A thickness gauge reaches out over the grinding table from a post beside it. We need the level arm between the two, 20 a year.

Measure from the post's axis. The post is 40 mm thick and has a 20 mm hole straight through it. The gauge head has a 20 mm hole too, 30 mm deep, which starts 137.5 mm from the axis. Post and head each have an M8 set screw that bears on the arm from the side.

The head weighs 0.61 kg with its two fingers. Their tips stand 240.5 and 267.5 mm from the axis and press on chuck and wafer with 1 N each. The reading is the difference between the two, in micrometres, so the arm should bend little and always alike. The fitter aims the fingers by turning and shifting the arm, and wants a few millimetres of adjustment outward.

Deionised water and silicon slurry splash on it all day.

Two 20 mm holes in line, and an arm that has to turn and shift in them, lead to a plain round bar. It is ground to 19.95 mm, so it slides by hand with little play. It has no flats or steps, and the set screws hold it at any angle.

I keep it solid and as thick as the holes allow, since it carries the gauge over a free length of 117.5 mm. A 16 mm bar would bend (19.95/16)⁴ = 2.4 times as much. The weight and the finger force are steady, so what bending remains can be zeroed out.

The length is 192.5 mm. One end reaches the bottom of the head's hole, 167.5 mm from the post's axis. The other stands 5 mm out behind the post, so the arm can be shifted 5 mm outward and still fill the post's hole.

Bright stainless 304 bar, sawn, ground centreless and passivated, stands the water without a coating that would spoil the fit.

The model, in CadQuery:

```python
"""Gauge arm."""

import math
import cadquery as cq

TABLE_X = 870
CHUCK_R = 165

GAUGE_POST = (470, 247)
GAUGE_ANGLE = -120
GAUGE_X = TABLE_X + CHUCK_R * math.cos(math.radians(GAUGE_ANGLE))
GAUGE_HEAD_X = GAUGE_X - 150

result = (
    cq.Workplane("XY", origin=(0, 0, -25))
    .circle(19.95 / 2)
    .extrude(GAUGE_HEAD_X - GAUGE_POST[0] + 25)
)
```
